The pedestal of a palletizing arm stands on four aluminium posts, 360 mm over their outer faces. Their end screws alone are a weak hold, so each of the four sides gets a piece that ties its two posts together and down to the steel floor plate.

Measure from the side's middle, at the floor plate's surface. Tapped steel bars inside the posts offer M8 threads at 124 and 150 mm to either side, at heights of 45 and 175. The floor plate has M10 threads at −140, 0 and 140, 40 mm out from the posts' faces. Every screw must go in from outside. The same piece sits on the neighbouring sides, and they mustn't touch at the corners.

When the arm stops hard at full reach, one side is lifted with up to 4 kN. Floors are hosed down, and trucks bump the foot. 4,800 a year.

The job calls for an upright leg and a foot, which is an angle. I saw it from 200 × 60 × 5 unequal angle in S235, drill it in a jig and paint it. That isn't a catalogue size, but 1.7 km a year is enough to have it cold rolled. A bent sheet would do the same with a bending step more. Neither way gives a square corner, so it has a radius of 5 mm inside and 10 mm outside. No hole or screw head comes near it.

The 200 mm leg covers both rows of post screws, with 25 mm above the upper one. The 60 mm foot leaves 20 mm beyond the M10 holes. At 358 mm long, the piece ends 1 mm short of the posts' outer faces at each end, so the four don't meet at the corners.

The foot bends between its screws and the leg, over 35 mm. With 4 kN that is 4,000 × 35 / (358 × 5² / 6), about 95 MPa, well under the steel's 235. Eight 9 mm holes take the M8 screws and three 11 mm holes the M10.

CAD program (build123d, mm):

```python
"""Skirt plate. A length of unequal angle. It lies on two posts at z = 0, with y counted up from the floor plate and its foot toward +z."""

from types import SimpleNamespace
from build123d import *

PITCH = {2.5: 0.45, 3: 0.5, 4: 0.7, 5: 0.8, 6: 1, 8: 1.25, 10: 1.5, 12: 1.75, 16: 2}
CLEARANCE = {2.5: 2.9, 3: 3.4, 4: 4.5, 5: 5.5, 6: 6.6, 8: 9, 10: 11, 12: 13.5, 16: 17.5}
TO_Y = Rot(-90, 0, 0)


def chamfered(corners):
    """A half section's corners (d, z) or (d, z, chamfer) as points (r, z)."""
    spots, points = [Vector(c[0] / 2, c[1]) for c in corners], []
    for k, corner in enumerate(corners):
        size = corner[2] if len(corner) > 2 else 0
        around = (spots[k - 1], spots[(k + 1) % len(spots)])
        points += [spots[k] + (other - spots[k]).normalized() * size for other in around] if size else [spots[k]]
    return [(p.X, p.Y) for k, p in enumerate(points) if (p - points[k - 1]).length > 1e-6]


def half_section(corners):
    with BuildSketch(Plane.XZ, mode=Mode.PRIVATE) as sketch:
        with BuildLine():
            Polyline(*chamfered(corners), close=True)
        make_face()
    return sketch.sketch


def tube_section(bore, outside, low, high, edge=0):
    return [(bore, high, edge * bool(bore)), (outside, high, edge), (outside, low, edge), (bore, low, edge * bool(bore))]


def turned(corners):
    with BuildPart(mode=Mode.PRIVATE) as body:
        revolve(half_section(corners), Axis.Z)
    return body.part


def holes(kind, d, depth, places, through=False, pitch=None):
    """A row of like holes: "drill", "ream", "tap" (depth is the thread's), "flat" (a counterbore) or "sink"."""
    pitch = pitch or (PITCH[d] if kind == "tap" else 0)
    return SimpleNamespace(kind=kind, d=d, depth=depth, places=places, through=through, pitch=pitch, core=round(d - pitch + 0.001, 1))


def hole_section(row):
    point = lambda d, z: [(d, z), (0, z - 0.3 * d)]
    if row.kind == "sink":
        return [(0, 0), (row.d, 0), (0, -row.d / 2)]
    if row.through or row.kind == "flat":
        return tube_section(0, row.d, -row.depth, 0)
    if row.kind == "drill":
        return [(0, 0), (row.d, 0), *point(row.d, -row.depth)]
    core, further = (row.core, 2.5 * row.pitch) if row.kind == "tap" else (round(row.d - 0.2, 1), 1)
    return [(0, 0), (row.d, 0), (row.d, -row.depth), (core, -row.depth), *point(core, -row.depth - further)]


def drilled(rows):
    return [place * form for row in rows for form in [turned(hole_section(row)).solid()] for place in row.places]


PEDESTAL = 360
POST = 75
PROFILE_WALL = 5
POST_AT = (PEDESTAL - POST) / 2
CORNER_PORT = 16
SKIRT, SKIRT_SHEET, SKIRT_SCREWS, SKIRT_FLOOR_SCREWS = (200, 60), 5, [(x, z) for x in (-13, 13) for z in (45, 175)], [(x, 40) for x in (-140, 0, 140)]
SKIRT_WIDTH = PEDESTAL - 2
NUT_BAR_AT = (PROFILE_WALL - CORNER_PORT) / 2


def skirt_screws():
    return [(k * (POST_AT + NUT_BAR_AT + x), z) for k in (-1, 1) for x, z in SKIRT_SCREWS]


def skirt_floor_places(height):
    return [Pos(x, height, -out) * TO_Y for x, out in SKIRT_FLOOR_SCREWS]


def skirt_holes():
    t = SKIRT_SHEET
    return [holes("drill", CLEARANCE[8], t, [Pos(x, y, t) for x, y in skirt_screws()], True),
            holes("drill", CLEARANCE[10], t, [Rot(0, 180, 0) * place for place in skirt_floor_places(t)], True)]


with BuildPart() as skirt:
    with BuildSketch(Plane.YZ):
        with BuildLine():
            FilletPolyline((SKIRT[0], SKIRT_SHEET / 2), (SKIRT_SHEET / 2, SKIRT_SHEET / 2), (SKIRT_SHEET / 2, SKIRT[1]), radius=1.5 * SKIRT_SHEET)  # 5 inside and 10 outside
        trace(line_width=SKIRT_SHEET)
    extrude(amount=SKIRT_WIDTH / 2, both=True)
    add(drilled(skirt_holes()), mode=Mode.SUBTRACT)

result = skirt.part
```
